- Turns the code disc of a motor encoder at up to 3,000 rpm. Lengths run rearward from the encoder's mounting face.
- Bearings: two, 10 mm bore, at 1 to 6 and 11 to 16, bonded. The housing round them ends at 17.5, with a 16 mm hole behind the second.
- Disc: glass, 40 x 12 x 1, front face at 19.5. It is shifted under a microscope until centred, then bonded.
- Board: at 22.5, with sensors that count turns from a round magnet, 6 x 2.5, magnetised across, in the shaft's end.
- Drive: a floating disc whose tongue, 4 wide and 5 high, with one flank sprung to take up play, enters a slot in the shaft's front end at -5.5.
- 20,000 a year.

The magnet rules out ordinary steel, which would short its field inside the pocket. 303 is practically non-magnetic and turns freely, so the shaft is turned from bar, finished in a collet, and slotted last.

Its 9.98 mm body leaves a film of adhesive in the bearings. A 12.5 mm shoulder at 16 rests on the second bearing's inner ring and passes through the 16 mm hole. At 18, half a millimetre clear of the housing, it widens to a 22 mm flange that gives the glass a broad bonding face at 19.5.

The disc's pilot is 11.6 mm in a 12 mm hole. That 0.2 mm all round is the room for centring; the pilot itself does not locate the disc.

The drive slot is 4 mm wide and 5.3 deep, so the tongue never bottoms, and it ends 1.2 mm before the first bearing. The magnet's pocket, 6.05 mm across, is sunk in the rear end, 1.8 mm from the board.

The model, in build123d:

```python
"""Encoder shaft."""

from build123d import *

LEAD_IN = 0.5
FRONT_L = 33.5
STACK_L = 116
REAR_L = 50.5
REAR_Z = FRONT_L + STACK_L
CAP_Z = REAR_Z + REAR_L
ENCODER_BEARING = (10, 19, 5, 12.9)  # 6800
SHAFT_END_Z = 195.5
STUB_D = 18
DRIVE_SLOT, DRIVE_DEPTH = 4, 5.3  # the slot for the coupling cross, the floating disc that drives the shaft
HOLDER_T = 5
ENCODER_Z = CAP_Z + HOLDER_T
ENCODER_HUB_H = 17.5
ENCODER_BEARING_AT = 1
SPACER = (18.9, 16.5, 5)  # between the outer rings; a 10 N weight on the front inner ring preloads the pair while their adhesive cures
ENCODER_STOP = ENCODER_BEARING_AT + 2 * ENCODER_BEARING[2] + SPACER[2]
DISC_BORE = 12
DISC_AT = 19.5
DISC_HUB_D = 22
DISC_PLAY = 0.2  # room to centre the tracks within 0.003 under a microscope, on the encoder's own bearings, before the disc is bonded
ENCODER_SHAFT_D, ENCODER_SHAFT_END, ENCODER_SHOULDER_D = 9.98, DISC_AT + 1.2, 12.5
TURN_MAGNET, TURN_POCKET = (6, 2.5), 6.05  # two latches on the board count its turns
CROSS_T = 2.5
CROSS_FLOAT = 1.5
ENCODER_SHAFT_START = SHAFT_END_Z + CROSS_T + CROSS_FLOAT - ENCODER_Z
HANG = (Align.CENTER, Align.CENTER, Align.MAX)


def rounded_outline(points, plane=Plane.XY):
    """A polygon; a third number is the radius of that corner."""
    with BuildSketch(plane) as outline:
        with BuildLine():
            Polyline(*[p[:2] for p in points], close=True)
        make_face()
        for x, y, radius in (p for p in points if len(p) == 3):
            fillet(outline.vertices().sort_by_distance((x, y, 0))[0], radius)
    return outline.sketch


def half_section(points):
    """The outline, in radius and z, of a round feature."""
    return rounded_outline(points, Plane.XZ)


def drive_slot(plane):
    """The slot for the coupling cross, with its lead-ins; the plane's origin is the middle of its mouth, and its y points out of the shaft."""
    a = DRIVE_SLOT / 2
    with BuildPart() as slot:
        extrude(rounded_outline([(-a - LEAD_IN, 0), (-a, -LEAD_IN), (-a, -DRIVE_DEPTH), (a, -DRIVE_DEPTH), (a, -LEAD_IN), (a + LEAD_IN, 0)], plane), amount=STUB_D, both=True)
    return slot.part


def encoder_shaft_section():
    r, shoulder, hub, pilot = ENCODER_SHAFT_D / 2, ENCODER_SHOULDER_D / 2, DISC_HUB_D / 2, DISC_BORE / 2 - DISC_PLAY
    return [(r - LEAD_IN, ENCODER_SHAFT_START), (r, ENCODER_SHAFT_START + LEAD_IN), (r, ENCODER_STOP), (shoulder, ENCODER_STOP), (shoulder, ENCODER_HUB_H + 0.5), (hub, ENCODER_HUB_H + 0.5), (hub, DISC_AT),
            (pilot, DISC_AT), (pilot, ENCODER_SHAFT_END - 0.3), (pilot - 0.3, ENCODER_SHAFT_END)]


with BuildPart() as shaft:
    revolve(half_section([(0, ENCODER_SHAFT_START), *encoder_shaft_section(), (0, ENCODER_SHAFT_END)]), Axis.Z)
    add(drive_slot(Plane((0, 0, ENCODER_SHAFT_START), x_dir=(1, 0, 0), z_dir=(0, 1, 0))), mode=Mode.SUBTRACT)
    with Locations((0, 0, ENCODER_SHAFT_END)):
        Cylinder(TURN_POCKET / 2, TURN_MAGNET[1], align=HANG, mode=Mode.SUBTRACT)

result = shaft.part
```
